- Permanent rating plate on the sloping roof of a round switch box, read from the front.
- Datum: the box's vertical axis; angles are counted from the front.
- The roof is a cone at 40 degrees to the horizontal. It is clear from radius 28.5 out to 45.8, where the edge starts to round off.
- Two round lugs stand up through the roof at ±45 degrees, centred on radius 30.4 and about 12 across.
- Two M2 screws, square to the roof, at radius 41.2 and ±57 degrees.
- Must outlast hosing, cleaners and sunlight. No load.
- 3,000 a year.

Adhesive alone may lift after years of hosing, so this is a screwed plate in 0.5 mm 304 stainless. It needs no paint and bends easily.

A cone unrolls flat, so the plate is laser-cut as a flat blank and then pressed to the roof's curve; nothing has to stretch.

The outline uses what the roof leaves free. Between the lugs the plate reaches in to radius 31, which gives the middle its height for text. Beyond about 31 degrees each side it steps back to radius 37.5, about 1 mm clear of the lugs. The outer edge, at radius 45, stays on the straight part of the cone, and the ends run to 66 degrees, past the screws.

The holes are 2.5 mm for the M2 screws, and corners are rounded to 1.5 mm so that they do not catch a cloth.

CAD program (build123d, mm):

```python
"""Nameplate."""

import math
from typing import NamedTuple
from build123d import *

UP = (0, 0, 1)
ON_BASE = (Align.CENTER, Align.CENTER, Align.MIN)
SIDES = (1, -1)


class Holes(NamedTuple):
    """Like holes: their mouths, the way in, their size, and any thread or countersink."""
    at: list
    along: tuple
    d: float
    depth: float
    thread: tuple = ()
    thread_depth: float = 0
    sink: float = 0


def polar(r, angle):
    return r * math.cos(math.radians(angle)), r * math.sin(math.radians(angle))


def slope(angle):
    return math.tan(math.radians(angle))


BOX_R = 48
COVER_H = 45
EAVE_Z = 27
ROOF_ANGLE = 40
DRAFT = 1
EAVE_R = BOX_R - EAVE_Z * slope(DRAFT)
NAMEPLATE_T, NAMEPLATE_R, NAMEPLATE_ANGLES, NAMEPLATE_SCREW = 0.5, (31, 37.5, 45), (31, 66), (41.2, 57)


def roof_z(r):
    return EAVE_Z + (EAVE_R - r) * slope(ROOF_ANGLE)


def roof_holes(*sizes, lift=0):
    """Holes for the nameplate's screws, square to the cover's cone."""
    r, angle = NAMEPLATE_SCREW
    up, out = polar(1, ROOF_ANGLE)
    return [Holes([(*polar(r + lift * out, a), roof_z(r) + lift * up)], (*polar(-out, a), -up), *sizes) for a in (-90 - angle, -90 + angle)]


NAMEPLATE_HOLES = roof_holes(2.5, 2, lift=1)


def outline(points):
    """A face through the points (u, v) or (u, v, corner radius)."""
    clockwise = sum(a[0] * b[1] - b[0] * a[1] for a, b in zip(points, points[1:] + points[:1])) < 0
    with BuildSketch() as sketch:
        with BuildLine():
            Polyline(*[p[:2] for p in (points[::-1] if clockwise else points)], close=True)
        make_face()
        for u, v, radius in (p for p in points if len(p) == 3):
            fillet(sketch.vertices().sort_by_distance((u, v, 0))[0], radius)
    return sketch.face()


def spun(profile, plane=Plane.XZ):
    """A profile (radius, height) revolved about the plane's second axis."""
    return Solid.revolve(plane * outline(profile), 360, Axis(plane.origin, plane.y_dir))


def facing(at, way):
    return Plane(at, z_dir=way).location


def drill(*groups):
    for holes in groups:
        with Locations(*[facing(at, holes.along) for at in holes.at]):
            Cylinder(holes.d / 2, holes.depth, align=ON_BASE, mode=Mode.SUBTRACT)
            if holes.thread:
                Cylinder(holes.thread[0] / 2, holes.thread_depth, align=ON_BASE, mode=Mode.SUBTRACT)
            if holes.sink:
                Cone(holes.sink / 2, 0, holes.sink / 2, align=ON_BASE, mode=Mode.SUBTRACT)


def nameplate_plan():
    (inner, notch, outer), (narrow, wide) = NAMEPLATE_R, NAMEPLATE_ANGLES
    with BuildSketch() as plan:
        with BuildLine():
            for r, angle in ((inner, narrow - 4), (outer, wide)):
                CenterArc((0, 0), r, -90 - angle, 2 * angle)
            for s in SIDES:
                arc = CenterArc((0, 0), notch, -90 + s * (narrow + 4), s * (wide - narrow - 4))
                Line(polar(inner, -90 + s * (narrow - 4)), arc @ 0)
                Line(arc @ 1, polar(outer, -90 + s * wide))
        make_face()
        fillet(plan.vertices(), 1.5)
    return plan.face()


def roof_skin(low, high):
    return spun([(r, roof_z(r) + lift) for r, lift in ((20, low), (55, low), (55, high), (20, high))])


with BuildPart() as plate:
    extrude(nameplate_plan(), COVER_H, dir=UP)
    add(roof_skin(0, NAMEPLATE_T / math.cos(math.radians(ROOF_ANGLE))), mode=Mode.INTERSECT)
    drill(*NAMEPLATE_HOLES)

result = plate.part
```
